Behind the deck of a bench syringe pump runs a rim that must lead spilled liquid past the sockets in the rear panel and stiffen the deck, which the pump's push tries to bow with up to 133 N × 43.5 mm = 5.8 N m. Heights count from the deck's top: the deck is 2 mm aluminium sheet, 82 mm deep, with a 3 mm dam at its front before the screen, and the case's sides stand 220 mm apart and reach 5 mm behind its rear edge. The rear panel's outer face is in line with that edge, its top lies 5 mm down, its three M3 nuts sit 12 mm down at the middle and 80 mm to either side, and its highest fitting begins 22.5 mm down; 1,000 rims are needed a year.

A flat bar with its lower inner edge bevelled does both jobs. I saw it from 5 × 20 mm aluminium 6063-T6, 220 mm long, mill the bevel, drill three holes and TIG weld it to deck and sides. An unbroken seam along the deck keeps liquid out of the case. Powder coating follows.

The bar stands on edge. Before bevelling, its second moment is 5 × 20³ / 12 = 3,333 mm⁴, against 82 × 2³ / 12 = 55 mm⁴ for the flat deck, so it resists bowing far better than the sheet alone.

It rises 1.5 mm above the deck, half the dam's height, so a deep spill goes over the rear before it reaches the screen. From there it hangs to 18.5 mm below the deck. That covers the panel's upper edge by 13.5 mm and ends 4 mm above the highest fitting. The outer face stands 5 mm away from the panel, but a flat underside would run back to it: a hanging drop is about as wide as the bar is thick, so it would touch the panel and run down to the fittings. The lower inner edge therefore has a bevel of 3 mm × 45° along the whole length. Drops hang from a 2 mm lip, 3 mm clear of the panel, and the bar keeps a second moment of about 2,950 mm⁴.

The holes are 4 mm for M3 screws, which allows for scatter in the bent panel.

CAD program (build123d, mm):

```python
"""Rear rail. The origin is the bar's centre, 8.5 mm below the deck's top; +x points to the front, +z up.
DECK_Z and REAR_SCREW_Z count from the bench."""

from build123d import *

CASE_L = 226
DECK_Z = 74
SIDE_T = 3
COVER_L = CASE_L - 2 * SIDE_T
RAIL_T, RAIL_RISE = 5, 1.5  # the rim behind the deck
RAIL_H, RAIL_HOLE, RAIL_BEVEL = 20, 4, 3  # it hangs down outside the rear panel; the bevel on its lower inner edge lets spills drip clear of the sockets
CASE_SCREW_YS = (-80, 0, 80)
REAR_SCREW_Z = 62
ALONG_X = Rot(0, 90, 0)
RAIL_Z = DECK_Z + RAIL_RISE - RAIL_H / 2

with BuildPart() as rail:
    Box(RAIL_T, COVER_L, RAIL_H)
    chamfer(rail.edges().filter_by(Axis.Y).group_by(Axis.Z)[0].sort_by(Axis.X)[-1], RAIL_BEVEL)
    with Locations(*[Pos(0, y, REAR_SCREW_Z - RAIL_Z) * ALONG_X for y in CASE_SCREW_YS]):
        Hole(RAIL_HOLE / 2)

result = rail.part
```
